Inside the tower of a service robot a computer and a battery isolator must hang between two upright posts, 38.1 mm wide and centred 151 mm to each side of the middle, with tapped M5 holes 490 and 690 mm above the floor. The computer (1.5 kg, 190 mm wide, 130 high, centred at 628 mm, plugs along its lower edge) faces the screen and has M4 fixings 102 mm to each side through 2 mm flanges; the isolator faces a service hatch, with M4 fixings 22 mm to each side at 610 mm through a body 21 mm deep, and is pushed with up to 50 N. The hatch opening is 150 mm square, centred at 589 mm, and a fitter must reach the computer's plugs through it; 60 are needed a year.

One flat plate across both posts can hold a unit on each face, so I cut it by laser from aluminium 5052-H32 and only tap four holes afterwards. It measures 330 x 228 mm and has 5.5 mm holes for the posts.

The thickness, 4.76 mm, comes from the threads. M4 x 6 screws through the computer's flanges and M4 x 25 screws through the isolator both enter by 4 mm, so they hold without their tips coming out under the other unit.

Strength doesn't decide. 50 N in the middle of the 302 mm between screws gives 3.8 N m, and beside the window 160 mm of height remains: about 6 MPa.

The window is 210 mm wide and runs from 494 to 562 mm, just below the computer's body. It opens the whole row of plugs toward the hatch. Its corners have a 12 mm radius.

CAD program (FreeCAD, mm):

```python
"""Tower plate. Its window opens the computer's plugs to the service hatch."""

import FreeCAD as App
import Part
from FreeCAD import Vector

SIDES = (-1, 1)
CLEAR = {2: 2.4, 2.5: 2.9, 3: 3.4, 4: 4.5, 5: 5.5, 6: 6.6, 8: 9}  # clearance holes


def oblong(x0, x1, y0, y1, radius, thickness):
    """A block on the XY plane with rounded upright edges."""
    block = Part.makeBox(x1 - x0, y1 - y0, thickness, Vector(x0, y0, 0))
    uprights = [e for e in block.Edges if e.BoundBox.ZLength > thickness / 2]
    return block.makeFillet(radius, uprights)


POST_Y = 151
UNIT_FLANGE = 14
PLATE = 4.76
COMPUTER = (190, 130, 55, 11)
TOWER_PLATE_Z = (490, 690)
ISOLATOR_Z = 610
ISOLATOR_PITCH = 44
COMPUTER_Z = 628


def cross_plate(z0, z1, thickness, holes, windows=()):
    """A plate across both tubes; its x is the robot's y, its y the height."""
    plate = oblong(-POST_Y - 14, POST_Y + 14, z0, z1, 6, thickness)
    cutters = [oblong(*window, thickness) for window in windows]
    for d, points in holes.items():
        for x, y in points:
            cutters.append(Part.makeCylinder(d / 2, thickness, Vector(x, y, 0)))
    return plate.cut(cutters)


def on_tubes(heights):
    return [(side * POST_Y, z) for side in SIDES for z in heights]


computer = [(side * (COMPUTER[0] + UNIT_FLANGE) / 2, COMPUTER_Z) for side in SIDES]
isolator = [(side * ISOLATOR_PITCH / 2, ISOLATOR_Z) for side in SIDES]

result = cross_plate(TOWER_PLATE_Z[0] - 14, TOWER_PLATE_Z[1] + 14, PLATE, {CLEAR[5]: on_tubes(TOWER_PLATE_Z), 4: computer + isolator}, [(-105, 105, 494, 562, 12)])
Part.show(result)
```
